This block hangs under a guitar's tremolo plate, anchors the strings, and is the lever that the springs pull. Datum: centreline, string row, top face; x to treble, y to neck.

- Strings: six, 10.8 apart, up to 80 N each. Ball ends, 5 across corners, enter from below.
- Plate: lies on top; M3 screws at x 0 and ±21.6, y -2, reach 7.5 in.
- Springs: three at x 0 and ±21.6, pulling toward the neck 39 down, up to 46 N each, on 1.3 mm wire pins.
- Arm socket: 8 mm knurled shank at (39, -5.5), 10 deep.
- Pivot: y 18.5, 2.3 above datum. The foot must meet the cavity's rear wall, y -14.3, at 12° of swing.
- Room: x ±34, y -9.5 to 6.5 down to 12; x 22 to 46.5, y from -15.5, down to 18. Below, x ±39, y up to 8.5; cover at 47.

4,000 a year.

Mild steel S235 is milled from below and above, then drilled and tapped with stock sizes.

The main part is a fin 66 mm wide, 10 mm thick and 40 mm deep, just past the springs' line. Its lower rear edge lies 24.5 mm behind the pivot and 42.3 mm below it. At 12° that edge has swung to 32.8 mm behind, which is where the wall stands. A fin 10 mm thick all the way up wouldn't quite get there: 12 mm down, its back would lie at y -9.6, and the slot ends at -9.5. It would strike the slot's edge at about 11.75°, with the foot still 0.16 mm off the wall. So the fin's back is milled 0.5 mm in over the top 20 mm, from the bass end to the ear, where the room is deeper. At 12° it then lies at y -9.1, 0.4 mm clear of the slot's edge, and the foot meets the wall. The relief ends where the ball holes begin, so the steel behind the balls keeps its thickness.

Only the top 10 mm spreads into an ear for the arm socket, with 2.5 mm of steel around the bore at its thinnest. The foot stays a plain fin that can swing in the cavity.

Each string has a 5.2 mm hole, 20 mm deep from below, so a ball passes even sideways. The drill's cone seats the ball and leads the string's tip into a 2.5 mm hole above. The wall toward the neck is 1.4 mm.

The spring pins go into 2 mm holes in the foot, between the string holes. There are five, of which three are used.

The part in CadQuery (millimetres):

```python
"""Block. The top face is z = 0; y = 0 lies 11.5 mm toward the neck from the string row."""

from math import radians, tan
import cadquery as cq

BRIDGE_PITCH = 10.8
BLOCK_X, BLOCK_FRONT, BLOCK_R, BLOCK_HEAD, FIN_T, BLOCK_H, BLOCK_EAR_R, BLOCK_BLEND = 33, -7.5, 3, 10, 10, 40, 6.5, 10
FIN_BACK = BLOCK_FRONT - FIN_T
RELIEF, RELIEF_DEPTH, RELIEF_XS, CUTTER_D = 0.5, 20, (-34, 22), 10  # clears the slot's rear edge at full swing
STRING_Y = -11.5
STRING_HOLE = 2.5
HOOK_HOLE = 2
HOOK_DEPTH = 10
BALL_HOLE = 5.2
BALL_DEPTH = 20
DRILL_POINT = 118
BALL_CONE = BALL_HOLE / 2 / tan(radians(DRILL_POINT / 2))
BLOCK_SCREWS, BLOCK_THREAD = [(2 * k * BRIDGE_PITCH, -13.5) for k in (-1, 0, 1)], 9
SOCKET_AT = (39, -17)
SOCKET_SHANK = 8
BLOCK_EAR_X, BLOCK_BACK = SOCKET_AT[0] + BLOCK_EAR_R, SOCKET_AT[1] - BLOCK_EAR_R
TOP = cq.Workplane("XY")
BOTTOM = cq.Workplane("XY", origin=(0, 0, -BLOCK_H))


def six(pitch):
    return [(i - 2.5) * pitch for i in range(6)]


HOOK_XS = [k * BRIDGE_PITCH for k in range(-2, 3)]


def block_head():
    """The fin's outline, with an ear for the arm's socket."""
    blend_x = BLOCK_X - BLOCK_EAR_R
    return (
        cq.Workplane("XY")
        .polyline([(-BLOCK_X, FIN_BACK), (blend_x, FIN_BACK), (BLOCK_X, BLOCK_BACK), (BLOCK_EAR_X, BLOCK_BACK),
                   (BLOCK_EAR_X, BLOCK_FRONT), (-BLOCK_X, BLOCK_FRONT)])
        .close()
        .extrude(-BLOCK_HEAD)
        .edges("|Z")
        .filter(lambda e: abs(e.Center().x - blend_x) > 0.1)
        .fillet(BLOCK_R)
        .edges(cq.selectors.NearestToPointSelector((blend_x, FIN_BACK, -BLOCK_HEAD / 2)))
        .fillet(BLOCK_BLEND)
    )


def block_fin():
    return (
        cq.Workplane("XY")
        .center(0, (FIN_BACK + BLOCK_FRONT) / 2)
        .rect(2 * BLOCK_X, FIN_T)
        .extrude(-BLOCK_H)
        .edges("|Z")
        .fillet(BLOCK_R)
    )


strings = [(x, STRING_Y) for x in six(BRIDGE_PITCH)]

# Ball hole with its drill point, open at the bottom
ball = (
    cq.Workplane("XZ")
    .polyline([(0, -BLOCK_H), (BALL_HOLE / 2, -BLOCK_H), (BALL_HOLE / 2, BALL_DEPTH - BLOCK_H),
               (0, BALL_DEPTH - BLOCK_H + BALL_CONE)])
    .close()
    .revolve(360, (0, 0, 0), (0, 1, 0))
    .val()
)
balls = cq.Workplane("XY").pushPoints(strings).eachpoint(lambda loc: ball.moved(loc))

result = (
    block_head()
    .union(block_fin())
    # Relief in the fin's back, one pass of the cutter from above, which runs out at the ear
    .copyWorkplane(TOP)
    .pushPoints([(sum(RELIEF_XS) / 2, FIN_BACK + RELIEF - CUTTER_D / 2)])
    .slot2D(RELIEF_XS[1] - RELIEF_XS[0] + CUTTER_D, CUTTER_D)
    .cutBlind(-RELIEF_DEPTH)
    .copyWorkplane(TOP)
    .pushPoints(strings)
    .hole(STRING_HOLE)
    .copyWorkplane(TOP)
    .pushPoints(BLOCK_SCREWS)
    .hole(3, BLOCK_THREAD)  # M3
    .copyWorkplane(TOP)
    .pushPoints([SOCKET_AT])
    .hole(SOCKET_SHANK)
    .cut(balls)
    .copyWorkplane(BOTTOM)
    .pushPoints([(x, STRING_Y) for x in HOOK_XS])
    .circle(HOOK_HOLE / 2)
    .cutBlind(HOOK_DEPTH)
)
```
